Two floor-level beams carry a pallet stacker's load from its roller bogies to its body, so 300 are needed a year. Measured from the fork heel, the bogie's pivot lies 565 mm to the rear and pushes up with 8.5 kN; the bogie needs 100 mm free on each side of the pivot, and it hangs between two cheeks 100 mm apart inside, which reach forward to 420 mm behind the heel. The mast's foot rests on the beam 70 mm above the floor, from 98 to 285 mm ahead of the heel, with two M16 screws 252 mm ahead and 40 mm apart across the beam; the body's bulkhead stands 511 mm ahead. The lowered fork carriage leaves a passage 136 mm wide and 76 mm high, and 15 mm must stay free over the floor.

Bending settles this part. At the edge of the mast's foot the moment is 8,500 x (565 + 98) = 5.6 kNm. S355 flat bar, 100 x 50 mm, carries it with 135 MPa; a bar 40 mm deep would see 211 MPa. The 100 mm width fits between the cheeks, and the underside lies 20 mm above the floor.

The bar is sawn to 968 mm. It runs from the bulkhead to 108 mm short of the pivot, which leaves the bogie free and gives the cheeks 37 mm of overlap for their welds.

The bogie bends the beam upward, so its underside is in tension. The M16 holes are therefore blind: 28 mm of thread from the top, with about 12 mm of whole steel left under the drill point. They are tapped after welding, so that they stay true to the mast.

CAD program (CadQuery, mm):

```python
"""Leg: x = 0 is the fork heel and +x points ahead; y = 0 is the beam's middle; z = 0 is its underside, 20 mm above the floor."""

import math
import cadquery as cq

SIDES = (-1, 1)


def tan(degrees):
    return math.tan(math.radians(degrees))


PITCH = {3: 0.5, 4: 0.7, 5: 0.8, 6: 1, 8: 1.25, 10: 1.5, 12: 1.75, 16: 2}
DRILL_POINT = 118
BACK_X = 285
BACK_T = 6
BAY_X = (BACK_X + BACK_T, 511)
LEG_W = 100
LEG_Z = (20, 70)
LEG_END = -457
FOOT_SCREW_X = 252
FOOT_SCREW_PITCH = 40


def threaded_hole(d, depth):
    """A drilled blind hole down from z = 0; under the thread the core hole goes three pitches deeper."""
    core, end = d - PITCH[d], depth + 3 * PITCH[d]
    return (
        cq.Workplane("XZ")
        .polyline([
            (0, 0),
            (d / 2, 0),
            (d / 2, -depth),
            (core / 2, -depth),
            (core / 2, -end),
            (0, -end - core / 2 / tan(DRILL_POINT / 2)),
        ])
        .close()
        .revolve(360, (0, 0, 0), (0, 1, 0))
    )


height = LEG_Z[1] - LEG_Z[0]
leg = (
    cq.Workplane("XY")
    .box(BAY_X[1] - LEG_END, LEG_W, height, centered=False)
    .translate((LEG_END, -LEG_W / 2, 0))
)
foot_screw = threaded_hole(16, 28)  # the underside, which is in tension, stays whole
for side in SIDES:
    leg = leg.cut(foot_screw.translate((FOOT_SCREW_X, side * FOOT_SCREW_PITCH / 2, height)))

result = leg
```
